The housing is the middle of a servo motor's body. It holds the stator, takes its 15 Nm and carries its heat away without a fan. Measure from the front joint.

End shields close it at 0 and at 163.5 mm. Each has an 83 mm spigot, 5.5 mm long, with an O-ring. Four M4 tie screws run the full length at (±41.8, ±26.8). A 3 x 8 mm dowel at (0, -45) stands 2.5 mm out of each end.

The stator lies from 28.5 to 118.5 mm. Its outside is 80.09 to 80.185 mm, with a nose at the bottom 3.6 mm wide that reaches 40.7 mm from the axis. It goes in from the rear, with 14 mm of winding head behind it, and must stay tight at 100 °C.

M8 screws with 13 mm heads, on a 115 mm circle at 45°, are tightened from behind along the body. Neighbouring motors leave 55 mm each side of the axis. 12,000 a year.

Nothing in the outline changes along the length, so an extrusion in 6063-T6 is sawn and only its ends and bores are machined.

Channels of 10.5 mm radius along the corners let the M8 heads and their key pass. The four crowned sides between them reach 48.5 mm from the axis. Two voids in each side save weight behind a skin of 2 to 3 mm, and four of them take the tie screws.

The extruded bore is 78 mm. Boring to 80 ±0.015 mm for the stator leaves a small step in front as its stop. The fit is 0.075 to 0.2 mm tight. At 100 °C aluminium outgrows steel by 0.07 mm, so it just holds, and the 4.2 mm keyway backs it up. Warming to 180 °C opens the bore by 23.4 x 10⁻⁶ x 160 x 80 = 0.30 mm, enough to drop the stator in.

The wall beside the voids is 3.2 mm at the stator and 1.7 mm at the registers, and thinner still at their chamfered mouths.

The part in CadQuery (millimetres):

```python
"""Stator housing."""

from math import hypot
import cadquery as cq

FLANGE_T = 9
BLEND = 1.5  # neck behind the front shield's 9 mm plate. HOUSING_AT, HOUSING_END, STACK_AT and STACK_END count from that plate's front face; the solid's z = 0 is the front joint
LEAD_IN = 0.5
HOUSING_AT, HOUSING_END = FLANGE_T + BLEND, 174
HOUSING_L = HOUSING_END - HOUSING_AT
CROWN, LOBE_EDGE, LOBE_HALF = 48.5, 45.5, 31
CROWN_R = (LOBE_HALF**2 + (CROWN - LOBE_EDGE) ** 2) / (2 * (CROWN - LOBE_EDGE))
CHANNEL_R, LOBE_ROUND = 10.5, 1
EXTRUDED_BORE, SKIN, VOID_R, VOID_START, VOID_OUT = 78, 2, 43.2, 13, 45
KEYWAY = (4.2, 41)
REGISTER_D = 83
SPIGOT_L = 5.5
DOWEL_AT = (0, -45)
DOWEL_L = 8
DOWEL_OUT = 2.5
DOWEL_SEAT = 2.98
STATOR_D = 80
STACK_AT = 39
STACK_L = 90
STACK_END = STACK_AT + STACK_L
STUD_H = 11
BOARD_T = 1.6
REAR_POTTING_H = STUD_H + BOARD_T + 1.4


def half_section(points):
    """A closed outline of (radius, z) points, to revolve about z."""
    return cq.Workplane("XZ").polyline(points).close()


def body_outline():
    return (
        cq.Workplane("XY")
        .moveTo(LOBE_EDGE, -LOBE_HALF)
        .threePointArc((CROWN, 0), (LOBE_EDGE, LOBE_HALF))
        .lineTo(LOBE_HALF, LOBE_HALF)
        .lineTo(LOBE_HALF, LOBE_EDGE)
        .threePointArc((0, CROWN), (-LOBE_HALF, LOBE_EDGE))
        .lineTo(-LOBE_HALF, LOBE_HALF)
        .lineTo(-LOBE_EDGE, LOBE_HALF)
        .threePointArc((-CROWN, 0), (-LOBE_EDGE, -LOBE_HALF))
        .lineTo(-LOBE_HALF, -LOBE_HALF)
        .lineTo(-LOBE_HALF, -LOBE_EDGE)
        .threePointArc((0, -CROWN), (LOBE_HALF, -LOBE_EDGE))
        .lineTo(LOBE_HALF, -LOBE_HALF)
        .close()
    )


def housing_extrusion():
    """The extrusion: two voids lighten each lobe, and the tie screws run in four of them"""
    void_width = LOBE_HALF - SKIN - VOID_START
    voids = (
        cq.Workplane("XY")
        .center(CROWN - CROWN_R, 0)
        .circle(CROWN_R - SKIN)
        .extrude(HOUSING_L)
        .intersect(
            cq.Workplane("XY", origin=(0, VOID_START, 0))
            .box(VOID_OUT, void_width, HOUSING_L, centered=False)
        )
        .cut(cq.Workplane("XY").circle(VOID_R).extrude(HOUSING_L))
        .edges("|Z")
        .fillet(1.2)
        .mirror("XZ", union=True)
    )
    keyway = (
        cq.Workplane("XY")
        .center(0, -KEYWAY[1] / 2)
        .rect(*KEYWAY)
        .extrude(HOUSING_L)
        .edges("|Z")
        .fillet(0.4)
    )
    body = (
        body_outline()
        .extrude(HOUSING_L)
        .edges("|Z")
        .filter(lambda e: abs(abs(e.Center().x) - abs(e.Center().y)) < 0.1)
        .fillet(CHANNEL_R)
        .edges("|Z")
        .filter(lambda e: hypot(e.Center().x, e.Center().y) > hypot(LOBE_EDGE, LOBE_HALF) - 0.1)
        .fillet(LOBE_ROUND)
        .cut(cq.Workplane("XY").circle(EXTRUDED_BORE / 2).extrude(HOUSING_L))
        .cut(keyway)
    )
    for turn in range(4):
        body = body.cut(voids.rotate((0, 0, 0), (0, 0, 1), 90 * turn))
    return body


STATOR_SEAT = (STACK_AT - HOUSING_AT, STACK_END - HOUSING_AT)
HOUSING_FRONT_BORE = [(REGISTER_D / 2 + LEAD_IN, 0), (REGISTER_D / 2, 2 * LEAD_IN), (REGISTER_D / 2, SPIGOT_L + 0.5), (EXTRUDED_BORE / 2, SPIGOT_L + 0.5)]
HOUSING_REAR_BORE = [(REGISTER_D / 2 + LEAD_IN, HOUSING_L), (REGISTER_D / 2, HOUSING_L - 2 * LEAD_IN), (REGISTER_D / 2, STATOR_SEAT[1] + REAR_POTTING_H + 4),
                     (STATOR_D / 2, STATOR_SEAT[1] + REAR_POTTING_H), (STATOR_D / 2, STATOR_SEAT[0]), (EXTRUDED_BORE / 2, STATOR_SEAT[0] - 1)]
DOWEL_IN = DOWEL_L - DOWEL_OUT
DOWEL_DEPTH = DOWEL_IN + 1

housing = housing_extrusion()
for bore in (HOUSING_FRONT_BORE, HOUSING_REAR_BORE):
    profile = half_section([(0, bore[0][1]), *bore, (0, bore[-1][1])])
    housing = housing.cut(profile.revolve(360, (0, 0), (0, 1)))
for z in (0, HOUSING_L - DOWEL_DEPTH):
    housing = housing.cut(
        cq.Workplane("XY", origin=(*DOWEL_AT, z)).circle(DOWEL_SEAT / 2).extrude(DOWEL_DEPTH)
    )

result = housing
```
